- One of four alike that stand in a cross inside a spacecraft and carry its tanks. Four a year.
- Datum: x from the craft's axis, y from the launcher-end wall's outer face.
- Walls: inner faces at y 25, y 1,275 and x 650, with 40 mm rails in the corners. M5 screws at x 650 (y 330, 586, 735, 1,080), at y 25 (x 575) and at y 1,275 (x 200, 480).
- Base plate: reaches y 61 inside x 436, and y 37 out to x 530. M6 screws at x 490, 505, 520.
- Next web: stands edge-on against this one at x 12, with M5 screws at y 330, 735, 1,080. This web's own edge, at x -6, stands in the same way against the web on its other side, and takes that web's M5 screws at the same heights.
- Tanks, M8: x 225 and 285 at y 330, 550; x 155 and 215 at y 920, 1,080. Their stays, M8: x 635 at y 312, 568, 1,098.
- Load: 5.8 kN along y at 10 g.

Along y I count only on the three M6 screws at the base plate, 5.8 / 3 = 1.9 kN each. The tanks sit up to 505 - 185 = 320 mm inward of them, which tips the web with up to 5.8 x 0.32 = 1.9 kN m. The M6 screws and the two M5 at y 1,275 hold that between them, 1.24 m apart, with 1.5 kN along x: 0.75 kN in shear on each M5, which it bears easily. They and the wall screws all sit in the web's edges. So the thickness follows from the edge threads: 12 mm leaves 3 mm beside an M6.

I mill the web from 12 mm 6061 plate. A sheet with riveted edge members would be lighter, but it means many more pieces for four a year.

Between the edges it is a truss. Cross bars 26 mm wide lie at the tank bolts' heights, so each tank pulls on a bar, and a diagonal in every bay carries the shear. Window and notch corners have 8.5 mm radii. The outline steps round the base plate with 1 mm of air behind its hub, and is notched 45 mm for the rails. Each web has the holes for both kinds of tank, so all four are the same.

The model, in build123d:

```python
"""Shear web. A truss from the middle of the bus (x) and from the base plate to the deck (y), notched for the plate and the rails."""

from build123d import *

BUS_SIDE, BUS_DEPTH = 1350, 1300
SKIN, CORE = 0.5, 24  # honeycomb walls
WALL = CORE + 2 * SKIN
INSIDE = BUS_SIDE / 2 - WALL
ANGLE_LEG = 40
WEB, WEB_OFFSET, WEB_BAR = 12, 12, 26  # four shear webs, screwed together like a pinwheel
WEB_RIBS = (330, 550, 735, 920, 1080)
WEB_WALL_SCREWS, PINWHEEL_SCREWS, WEB_FOOT_SCREW, WEB_DECK_SCREWS = (*WEB_RIBS[::2], 586), WEB_RIBS[::2], 575, (200, 480)
WEB_PLATE_SCREWS = (490, 505, 520)  # these take the tanks' load straight into the base plate
PLATE_OD, PLATE, PLATE_FLANGE, PLATE_HUB = 1060, 36, 12, 872
FUEL_TANK, XENON_TANK = (440, 640, 255, WEB_RIBS[:2]), (300, 420, 185, WEB_RIBS[3:])  # diameter, length, off the axis, ribs
TANK_BOLTS, TANK_TAB = 30, 24
STAY = (20, 12)
STAY_FOOT_AT = 635
STAYED_RIBS = {FUEL_TANK: ((WEB_RIBS[0], -1), (WEB_RIBS[1], 1)), XENON_TANK: ((WEB_RIBS[4], 1),)}  # rib, and the side of it on which the stays lie
CLEAR = {3: 3.4, 4: 4.5, 5: 5.5, 6: 6.6, 8: 9}
DOWN = (Align.CENTER, Align.CENTER, Align.MAX)


def holes(places, diameter, depth):
    """Holes sunk from each place, against the way it looks."""
    with Locations(*places):
        Cylinder(diameter / 2, depth, align=DOWN, mode=Mode.SUBTRACT)


def web_edge_holes():
    return [*[Pos(INSIDE, y, WEB / 2) * Rot(0, 90, 0) for y in WEB_WALL_SCREWS], Pos(WEB_FOOT_SCREW, WALL, WEB / 2) * Rot(90, 0, 0),
            *[Pos(x, BUS_DEPTH - WALL, WEB / 2) * Rot(-90, 0, 0) for x in WEB_DECK_SCREWS]]


def web_plate_holes():
    return [Pos(x, WALL + PLATE_FLANGE, WEB / 2) * Rot(90, 0, 0) for x in WEB_PLATE_SCREWS]


def tank_bolts(tank):
    return [Pos(tank[2] + side * TANK_BOLTS, y, WEB) for y in tank[3] for side in (-1, 1)]


def stay_feet(tank):
    """Each stands beside one of the screws that hold the web's edge to its wall."""
    return [Pos(STAY_FOOT_AT, rib + side * (TANK_TAB + STAY[1]) / 2, WEB) for rib, side in STAYED_RIBS[tank]]


def pinwheel_screws():
    return [Pos(WEB_OFFSET, y, WEB) for y in PINWHEEL_SCREWS]


WEB_ROOT = WEB / 2 - WEB_OFFSET

foot, deck, rail, seat = WALL, BUS_DEPTH - WALL, ANGLE_LEG + 5, WALL + PLATE + 1
flange, hub, rim = WALL + PLATE_FLANGE, PLATE_HUB / 2 + 10, PLATE_OD / 2 + 10
stations = [seat + WEB_BAR / 2 + 12, *WEB_RIBS, deck - rail - WEB_BAR / 2 + 8]
near, far = WEB_ROOT + 36, INSIDE - WEB_BAR
with BuildPart() as web:
    with BuildSketch() as outline:
        Polygon((WEB_ROOT, seat), (hub, seat), (hub, flange), (rim, flange), (rim, foot), (INSIDE - rail, foot), (INSIDE - rail, foot + rail), (INSIDE, foot + rail),
                (INSIDE, deck - rail), (INSIDE - rail, deck - rail), (INSIDE - rail, deck), (WEB_ROOT, deck), align=None)
        fillet(outline.vertices().filter_by(lambda v: (round(v.X), round(v.Y)) in ((hub, seat), (rim, flange), (INSIDE - rail, foot + rail), (INSIDE - rail, deck - rail))), 8.5)
    extrude(amount=WEB)
    with BuildSketch() as windows:
        for low, high in zip(stations, stations[1:]):
            low, high = low + WEB_BAR / 2, high - WEB_BAR / 2
            Polygon((near + 30, low), (far, low), (far, high - 8), align=None)
            Polygon((near, low + 8), (far - 30, high), (near, high), align=None)
        fillet(windows.vertices(), 8.5)
    extrude(amount=WEB, mode=Mode.SUBTRACT)
    holes([place for tank in STAYED_RIBS for place in tank_bolts(tank) + stay_feet(tank)], CLEAR[8], WEB)
    holes(pinwheel_screws(), CLEAR[5], WEB)
    holes(web_edge_holes(), 5, 17)
    holes(web_plate_holes(), 6, 19)
    holes([Pos(WEB_ROOT, y, WEB / 2) * Rot(0, -90, 0) for y in PINWHEEL_SCREWS], 5, 12)

result = web.part
```
